A spray tank needs a screw cap that people open with wet gloves many times a day. It must not leak when the drone tilts, and has to survive pesticides and sun.

Take the bottom of the neck's thread as z = 0. The neck has a Tr 90 x 4 outside thread up to its top face at z 13, and a 93 mm flange whose upper face is at z −3. A strainer's rim, 79 mm in diameter, stands 1 mm above the top face.

The seal is a flat gasket 86 x 79 x 2 mm, to be squeezed by 0.3 mm. The cap also holds a snap-in vent valve at its centre, which needs a 5 mm hole through 4.5 mm of material. Quantity: 400 a year.

Polypropylene resists the chemicals, and injection moulding gives the grip shape directly. Plain polypropylene turns brittle in the sun, so the cap needs a black, UV-stabilised grade. An inside thread would need an unscrewing core in the mould. At 400 a year I mould a plain 86 mm bore and cut the thread on a lathe.

The ceiling is at z 14.7, so the 2 mm gasket is squeezed to 1.7 mm. The rim ends at z 0, 3 mm above the flange, so the cap tightens on its gasket and not on the flange. The thread runs to z 10.3, about two and a half turns, and ends in a relief for the tool.

Eight shallow flutes give wet gloves a hold. They leave about 1.8 mm of wall over the thread relief. The top is 3 mm thick, and 2 mm in two sunk flats. A raised arrow-shaped rib adds 1.5 mm across the centre, which makes the 4.5 mm that the vent valve needs.

The model, in CadQuery:

```python
"""Tank cap."""

import math
import cadquery as cq

NECK_D = 90
NECK_H = 13
NECK_PITCH = 4
CAP_WALL, CAP_LOBES, GASKET_T, VENT_D = 3, 8, 2, 5
Z = cq.Vector(0, 0, 1)


def tan(angle):
    return math.tan(math.radians(angle))


def inset(corners, by):
    """A counterclockwise outline moved inward."""
    points = [cq.Vector(*p[:2]) for p in corners]
    moved = []
    for k, (p, corner) in enumerate(zip(points, corners)):
        a, b = (p - points[k - 1]).normalized(), (points[(k + 1) % len(points)] - p).normalized()
        q = p + Z.cross(a + b) * (by / (1 + a.dot(b)))
        moved.append((q.x, q.y, *corner[2:]))
    return moved


def outline(corners):
    """A sketch through corners (u, v) or (u, v, radius)."""
    sketch = cq.Sketch().polygon([p[:2] for p in corners + corners[:1]])
    for u, v, *r in corners:
        if r:
            sketch = sketch.reset().vertices(cq.selectors.NearestToPointSelector((u, v, 0))).fillet(r[0])
    return sketch.reset()


def tapered(corners, start, end, draft):
    smaller = inset(corners, abs(end - start) * tan(draft))
    return (
        cq.Workplane("XY")
        .placeSketch(
            outline(corners).moved(cq.Location(cq.Vector(0, 0, start))),
            outline(smaller).moved(cq.Location(cq.Vector(0, 0, end))),
        )
        .loft(ruled=True)
    )


def turned(profile):
    """A profile of (radius, height) revolved about Z."""
    return cq.Workplane("XZ").polyline(profile).close().revolve(360, (0, 0), (0, 1))


CAP_CEILING = NECK_H + GASKET_T - 0.3
CAP_CORE, CAP_RELIEF = NECK_D - NECK_PITCH, (NECK_D + 0.6, NECK_H - 2.7, NECK_H + 0.3)


def cap_room():
    """As moulded, before the thread is cut."""
    return turned([
        (0, -1),
        (NECK_D / 2 + 1.5, -1),
        (CAP_CORE / 2, 2),
        (CAP_CORE / 2 - 0.2, CAP_CEILING),
        (VENT_D / 2 + 0.1, CAP_CEILING),  # vent
        (VENT_D / 2, CAP_CEILING + CAP_WALL + 1.5),
        (0, CAP_CEILING + CAP_WALL + 1.5),
    ])


def cap_outside():
    top, r = CAP_CEILING + CAP_WALL, NECK_D / 2 + CAP_WALL
    cap = turned([(0, 0), (r + 1, 0), (r + 0.5, top), (0, top)]).faces(">Z").edges().fillet(2)

    # finger flutes
    flute = turned([(0, 3), (60.3, 3), (61.2, top + 1), (0, top + 1)]).translate((r + 60, 0, 0))
    for k in range(CAP_LOBES):
        cap = cap.cut(flute.rotate((0, 0, 0), (0, 0, 1), k * 360 / CAP_LOBES))

    half = [(42, 3, 2), (12, 5, 10), (-12, 22, 3), (-17, 17, 3), (-10, 6, 3), (-38, 3, 2)]
    cap = cap.union(tapered(half + [(x, -y, c) for x, y, c in half[::-1]], top, top + 1.5, 20))

    # sunk flats beside the rib
    flat = tapered(
        [(22, 29, 30), (55, 42), (55, 60), (-55, 60), (-55, 42), (-22, 29, 30)],
        top - 1, top + 1, -20,
    )
    return cap.cut(flat).cut(flat.mirror("XZ"))


neck = cq.Workplane("XY").circle(NECK_D / 2).extrude(NECK_H)
relief = (
    cq.Workplane("XY")
    .workplane(offset=CAP_RELIEF[1])
    .circle(CAP_RELIEF[0] / 2)
    .extrude(CAP_RELIEF[2] - CAP_RELIEF[1])
)

result = cap_outside().cut(cap_room()).cut(neck).cut(relief)
```
